This upright forms one side of a middle section of a folding ladder, with a hinge in each end and three rungs between; 200,000 are needed a year. Measured along it from the first hinge axle, the second axle is at 840 mm and the rungs, 28 mm square with 4 mm corners and expanded in place, are at 140, 420 and 700 mm; the hinges' shanks, 54.6 × 20.6 mm, begin 62 mm beyond each axle and reach to the nearest rung, with 5 mm rivets 72 and 114 mm from the axle and 20 mm either side of the centre line. It bends in the plane of the shanks' wider side, with 392 Nm at the rivets 114 mm from an axle, and must not yield at 1.5 times that.

The shanks fix the bore: 55 × 21 mm leaves 0.2 mm a side. A 1.5 mm wall round it makes a tube of 58 × 24 mm, extruded in 6061-T6 and sawn to 716 mm, so that it takes in the shanks' whole length.

At the inner rivet holes the section modulus is about 2,830 mm³. There 392 Nm gives 139 MPa, and 208 MPa at 1.5 times the load, below the yield of about 240 MPa.

All openings go through both wide faces and are punched over a mandrel. The rung holes are 28.4 mm square with 4.2 mm corners. They lie about the centre line, where they cost little bending strength. The rivet holes are 5.1 mm, and the outer ones stand 10 mm from the tube's end, two diameters, so that they do not tear out. If the rivets took the whole moment, their holes would bear about 350 MPa at 1.5 times the load, so this joint is to be tested.

The model, in OpenSCAD:

```openscad
// Middle stile. X runs along it from the first hinge axle, which lies 37 mm to the side of its centre line.

$fn = 96;

PITCH = 280;
RUNGS = 3;
SECTION = RUNGS * PITCH;
RUNG_X = [for (k = [0 : RUNGS - 1]) (k + 0.5) * PITCH];
STILE_D = 58;
STILE_T = 24;
TUBE_R = 3;
OFFSET = 37;
STILE_START = 62;
WALL = 1.5;
FIT = 0.1;
GAP = 0.4;
RUNG = 28;
RUNG_R = 4;
RIVET_D = 5;
RIVETS = [for (x = [72, 114], y = [-20, 20]) [x, OFFSET + y]];
FAR_RIVETS = [for (p = RIVETS) [SECTION - p[0], p[1]]];
end = SECTION - STILE_START;
rivets = concat(RIVETS, FAR_RIVETS);
eps = 0.01;

module rounded_rect(size, r) {
    offset(r = r)
        offset(delta = -r)
            square(size, center = true);
}

module rung_holes() {
    for (x = RUNG_X)
        translate([x, OFFSET, 0])
            linear_extrude(height = 2 * STILE_T, center = true)
                rounded_rect([RUNG + GAP, RUNG + GAP], RUNG_R + GAP / 2);
}

module rivet_holes() {
    for (p = rivets)
        translate([p[0], p[1], 0])
            cylinder(d = RIVET_D + FIT, h = STILE_T + 2 * eps, center = true);
}

module tube() {
    difference() {
        translate([STILE_START, OFFSET, 0])
            rotate([90, 0, 90])
                linear_extrude(height = end - STILE_START)
                    difference() {
                        rounded_rect([STILE_D, STILE_T], TUBE_R);
                        rounded_rect([STILE_D - 2 * WALL, STILE_T - 2 * WALL], TUBE_R - WALL);
                    }
        rung_holes();
        rivet_holes();
    }
}

tube();
```
